Holds a wheel's bearings in their housing on a small driven vehicle.
- Datum: the shaft's axis and the housing's outer face.
- The outer bearing, 42 mm outside, ends level with that face. Only its outer ring may be touched.
- The housing has four M4 threads on a 54 mm circle, at 45° to its edges. Its face reaches 35 mm from the axis on the narrow side.
- A spacer 26 mm in diameter turns with the shaft and passes through.
- A chain runs 9.9 mm out from the face; screw heads must stay clear of it.
- Axial load about 100 N outward.
- Some chain grease and dust.
- 400 a year, two per vehicle.

A flat ring is enough: each screw sees about 25 N. It is laser cut from 2.5 mm S235 and zinc plated, with no machining, because the flat sheet face is what bears on the bearing.

The bore is 37, so the ring covers the outer 2.5 mm of the 42 mm bearing and stays off the seal and inner ring. The turning spacer passes with 5.5 to spare.

The outside is 67, which lies 1.5 inside the housing's narrow side and leaves 4 mm of metal beyond the 4.5 mm screw holes. With M4 button heads of 2.2 the stack stands 4.7 out from the face, and 5 remains to the chain.

The part in build123d (millimetres):

```python
"""Bearing retainer."""

import math
from build123d import *

WALL = 2.5
CLEAR = {3: 3.4, 4: 4.5, 5: 5.5, 6: 6.6, 8: 9}
RETAINER_PCD = 54
SHOULDER_D = 37
UP = (0, 0, 1)
RIGHT = (1, 0, 0)
REAR = (0, 1, 0)
PLANES, WAYS, CUT = {"x": Plane.YZ, "y": Plane.XZ, "z": Plane.XY}, {"x": RIGHT, "y": REAR, "z": UP}, Mode.SUBTRACT


def circle_of(pcd, count, start=0):
    return [(pcd / 2 * math.cos(a), pcd / 2 * math.sin(a)) for a in (math.radians(start + k * 360 / count) for k in range(count))]


def push(axis, sketch, span, mode=Mode.ADD):
    """Extrudes a sketch over span along an axis. Its u and v are (y, z), (x, z) or (x, y)."""
    extrude(sketch.moved(Location(Vector(WAYS[axis]) * min(span)) * PLANES[axis].location), abs(span[1] - span[0]), dir=WAYS[axis], mode=mode)


def rounds(axis, points, d, span, mode=Mode.ADD):
    with BuildSketch() as s, Locations(*points):
        Circle(d / 2)
    push(axis, s.sketch, span, mode)


def holes(axis, points, d, span):
    rounds(axis, points, d, span, CUT)


with BuildPart() as p:
    rounds("z", [(0, 0)], RETAINER_PCD + 13, (0, WALL))
    holes("z", [(0, 0)], SHOULDER_D, (0, WALL))
    holes("z", circle_of(RETAINER_PCD, 4, 45), CLEAR[4], (0, WALL))

result = p.part
```
